- Holds one foot-end corner of a removable carbon couch top down on its support beam. Each couch has two; 40 a year.
- Datum: the top's foot end and the beam's centreline, 32 mm in from the couch's side edge.
- The top is 24 mm thick. It has 9 mm holes at 22 and 54 mm from the datum, over M8 threads 20 mm deep in the beam.
- Someone sitting on the far end levers this corner up with about 700 N.
- Metal must stay within 200 mm of the foot end, clear of the treatment beam.
- Patients slide across it, so nothing may catch skin or clothing.

Two screw heads straight on the carbon would press on small spots. A bar under both spreads the 700 N over about 1,660 mm², or 0.4 MPa.

The bar is 60 x 30 x 8 mm. Its length takes both screws, 32 mm apart, with 14 mm beyond each. It ends 68 mm from the foot end, well short of the treatment area, and stays 17 mm inside the couch's edge.

The thickness takes a countersink 4.5 mm deep with solid metal under it, so the M8 heads lie flush. A 50 mm screw then has 18 mm in the beam's thread.

It is sawn from flat aluminium bar, then drilled and countersunk in a jig. Screwed down through its two holes, it is milled round its corners and upper edges. Tumbling takes off the burrs and the sharpness, and paint follows.

The bar stands 8 mm proud of the top, where patients slide. Tumbling alone would round its square edges by only a few tenths of a millimetre, and they could catch skin and clothing. So its upper edges and its four upright corners have a 4 mm radius, which still leaves 1 mm of flat between the countersinks and the rounded ends.

The model, in CadQuery:

```python
"""Top clamp. The couch top's foot end is at y = 72, the beam's centreline at x = 0, and the face that the bar lies on at z = 0."""

import cadquery as cq

SCREW, CLEAR = 8, 9
SUNK_HEAD = 2.24                # ISO 10642 head in diameters

TOP_SCREWS = (94, 126)
TOP_CLAMP = (30, 60, 8)         # a bar on each root corner of the top
TOP_CLAMP_R = 4                 # on its upper edges and upright corners, which patients slide across


def make_top_clamp():
    return (
        cq.Workplane("XY", origin=(0, sum(TOP_SCREWS) / 2, 0))
        .box(*TOP_CLAMP, centered=(True, True, False))
        .edges("|Z or >Z").fillet(TOP_CLAMP_R)      # all but the edges that lie on the top
        .faces(">Z").workplane(origin=(0, 0, 0))
        .pushPoints([(0, y) for y in TOP_SCREWS])
        .cskHole(CLEAR, SUNK_HEAD * SCREW, 90)
    )


result = make_top_clamp()
```
